One lever has to lock any of several small tools that share a pivot at the butt of a handle. With the head pivot as datum, the butt pivot is at (90, 0) and the tools' round tangs have a 6.5 mm radius. An open tool presents a notch toward -y: at y = -5.2 it runs from x = 87.6 to 89.55, its walls lean 3° and 10°, and its floor is at y = -4.8. Notches may come out 0.1 mm narrow.

The lever rocks on a 1.9 mm pin at (78.3, -6.6), between walls 7.66 mm apart inside and 10.08 outside. Forward of x = 69 the walls' edges stand back to y = -6.1 to -6.9, and the floor ends at x = 59.5. A spring finger pushes the lever's front end outward, toward -y; a thumb pushes it back to unlock.

A loaded tool puts 375 N on the lock. The tool gets wet and salty. We build 60,000 of these a year.

The lever needs a tooth as wide as the whole stack, a thin tail and a pad wider than its body. That is no blanked shape, and 60,000 a year pays for a mould, so it is metal injection moulded in 420 stainless, with 0.5° draft, then hardened.

The tooth tapers with the notch. At its tip it is 1.80 mm wide against 1.95, so it still enters a notch that is 0.1 mm narrow, and it stays 0.4 mm clear of the floor. The wall that carries the pull leans only 3° and pulls nearly in line with the pin; the 10° side takes up part of the play.

The body is 7.3 mm wide, which leaves about 0.2 mm at each wall. From x = 60 to 65 it widens to a 9.9 mm thumb pad. The pad reaches over both wall edges, and they stop it when it is pressed. The bore is 2.0 mm.

CAD program (FreeCAD, mm):

```python
"""Lock lever."""

import FreeCAD as App
import Part
from FreeCAD import Vector
from math import radians, sin, tan

BUTT = (90, 0)
PIN_BORE = 2
PIN_AT = (78.3, -6.6)
TOOTH_Y = -5.2
TOOTH = [(-2.4, 3), (-0.45, 10)]


def flank(side, y, shift=0):
    x, lean = TOOTH[side]
    return shift + x + (TOOTH_Y - y) * tan(radians(lean)), y


LEVER_W, DRAFT = 7.3, 0.5
TOOTH_PLAY = 0.15  # the tooth is so much thinner than the blanked notches, and goes home in the narrowest of them
PAD_W, PAD_TO = 9.9, 65  # the thumb pad reaches over the edges of both walls
LEVER = [(60, -9.8, 0.4), (*flank(1, -8.6, BUTT[0]), 1), (*flank(1, TOOTH_Y, BUTT[0]), 0.2), (*flank(0, TOOTH_Y, BUTT[0] + TOOTH_PLAY), 0.2),
         (*flank(0, -6.9, BUTT[0] + TOOTH_PLAY), 0.4), (82.5, -6.9, 1), (81.3, -4.2, 1.5), (78.3, -4, 1), (76.1, -5.55, 2), (75.7, -7.75, 1), (60, -8.8, 0.4)]


def outline(corners, z=0, inset=0):
    """Wire through the rounded corners, given counterclockwise, moved inwards by inset."""
    points = [Vector(x, y, z) for x, y, _ in corners]
    arcs = []
    for i, (x, y, radius) in enumerate(corners):
        corner = points[i]
        back = (points[i - 1] - corner).normalize()
        ahead = (points(i + 1) if callable(points) else points[(i + 1) % len(points)]) - corner
        ahead.normalize()
        half = back.getAngle(ahead) / 2
        reach = radius / tan(half)
        center = corner + (back + ahead).normalize() * (radius / sin(half))
        # outer corners get tighter with the inset, inner ones wider
        r = radius - inset if ahead.cross(back).z > 0 else radius + inset
        through = [corner + back * reach, corner, corner + ahead * reach]
        arcs.append(Part.Arc(*[center + (p - center).normalize() * r for p in through]))
    edges = []
    for arc, following in zip(arcs, arcs[1:] + arcs[:1]):
        edges += [arc.toShape(), Part.LineSegment(arc.EndPoint, following.StartPoint).toShape()]
    return Part.Wire(edges)


half_lever = Part.makeLoft([outline(LEVER), outline(LEVER, PAD_W / 2, PAD_W / 2 * tan(radians(DRAFT)))], True, True)
half_lever = half_lever.cut(Part.makeBox(30, 30, PAD_W, Vector(PAD_TO, -15, LEVER_W / 2)))
half_lever = half_lever.cut(Part.makeCylinder(PIN_BORE / 2, 2 * PAD_W, Vector(*PIN_AT, -PAD_W)))
lever = half_lever.fuse(half_lever.mirror(Vector(0, 0, 0), Vector(0, 0, 1)))

result = lever
Part.show(result)
```
